- Sits inside the middle tube of a telescopic column. It guides the inner tube and carries two rope sheaves. 80 a year.
- Datum: column axis; heights with the lift down.
- The tube's inner flat is 79 mm from the axis. The tube ends at 328 and 870.
- The inner tube has a runner, 15 mm wide, from 348 to 863. It rises 342 mm past this part and overruns 2 mm downward.
- Guide rollers: 19 mm in diameter, on eccentric M8 studs that set their play, one each side of the runner at two levels. Each stud grips 11 mm, with a nut behind.
- Sheaves: 70 mm over the rim, turning on pins that have a 30 mm seat in this part and heads of 35 x 2 mm on the wall side. The rope runs 64.5 mm from the axis, its two falls 66 mm apart.
- Rope fittings travel between heights 400 and 780 and mustn't reach a sheave's centre.
- Each sheave bears up to 2.95 kN along the column.

Rollers and sheaves have to line up with one runner, so they share one bar, which can be set to a gauge on the bench before it goes into the tube. It is milled from aluminium 7075-T6, 518 x 52 x 21 mm, and lies flat on the tube's wall.

The roller levels are 700 and 854. With the lift up the runner starts at 690, and with it down it ends at 861, so both levels stay on it. That gives a guide 154 mm long. Bores are 17 mm either side of the middle: half of runner plus roller. Cross grooves in the back, 10 mm deep, make room for the nuts.

Sheave centres at 378 and 802 keep 22 mm from the rope fittings at either end. Around them the bar is cut down to an 8 mm web, with 36 mm of radius for the 35 mm rim. Beside the pin about 164 mm² of web remains, which gives 2,950 / 164 = 18 MPa in plain tension. The rope runs 14.5 mm from the wall, 10.3 mm off the middle of that section, so it bends the web too, with 2,950 x 10.3 = 30,400 N mm. If the web took all of that, its section modulus of 217 mm³ would give 140 MPa, or 158 MPa with the tension: about a third of the alloy's yield strength of some 500 MPa. The tube's wall behind the web steadies the pin against tilting.

Six M6 holes fix the bar to the tube, four of them near the upper sheave and the rollers.

The model, in CadQuery:

```python
"""Pulley carrier. x is the height in the column; z = 0 is the back, on the tube's wall 79 mm from the column's axis, and z points to that axis."""

import cadquery as cq

RUNNER_W = 15
ROLLER_D = 19
ROLLER_GRIP, ROLLER_NUT_ROOM = 11, 19
ROLLER_Y = (RUNNER_W + ROLLER_D) / 2
MIDDLE_ROLLERS = (700, 854)
BAR_W = 52
BAR_THICK = 21
BAR_TOP = 868
BAR_LONG = 350
BAR_SCREWS, BAR_LOW_SCREW = (722, 839), 440
SHEAVE_RIM = 70
SHEAVE_ZS = (378, 802)
SHEAVE_WEB = 8
SHEAVE_ROOM = SHEAVE_RIM / 2 + 1
SHEAVE_PIN_D = 30
SHEAVE_PIN_HEAD = 35

ROLLER_BORE = 8.02
low = BAR_LONG
screws = (*BAR_SCREWS, BAR_LOW_SCREW)
sheaves = SHEAVE_ZS

part = (
    cq.Workplane("XY")
    .center((low + BAR_TOP) / 2, 0)
    .box(BAR_TOP - low, BAR_W, BAR_THICK, centered=(True, True, False))
    .edges("|Z")
    .fillet(3)
    .faces(">Z")
    .workplane(origin=(0, 0, BAR_THICK))
    .pushPoints([(x, s * ROLLER_Y) for x in MIDDLE_ROLLERS for s in (-1, 1)])
    .hole(ROLLER_BORE)
    .faces(">Z")
    .workplane(origin=(0, 0, BAR_THICK))
    .pushPoints([(x, s * ROLLER_Y) for x in screws for s in (-1, 1)])
    .hole(6)
    .faces("<Z")
    .workplane(origin=(0, 0, 0))
    .pushPoints([(x, 0) for x in sheaves])
    .cboreHole(SHEAVE_PIN_D, SHEAVE_PIN_HEAD + 1, 2)
)

nut_rooms = (
    cq.Workplane("XY")
    .pushPoints([(x, 0) for x in MIDDLE_ROLLERS])
    .box(ROLLER_NUT_ROOM, BAR_W, BAR_THICK - ROLLER_GRIP, centered=(True, True, False))
)
part = part.cut(nut_rooms)

for x in sheaves:
    sheave_room = (
        cq.Workplane("XY", origin=(x, 0, SHEAVE_WEB))
        .moveTo(-SHEAVE_ROOM, -SHEAVE_ROOM)
        .lineTo(0, -SHEAVE_ROOM)
        .threePointArc((SHEAVE_ROOM, 0), (0, SHEAVE_ROOM))
        .lineTo(-SHEAVE_ROOM, SHEAVE_ROOM)
        .close()
        .extrude(BAR_THICK)
    )
    part = part.cut(sheave_room)

result = part
```
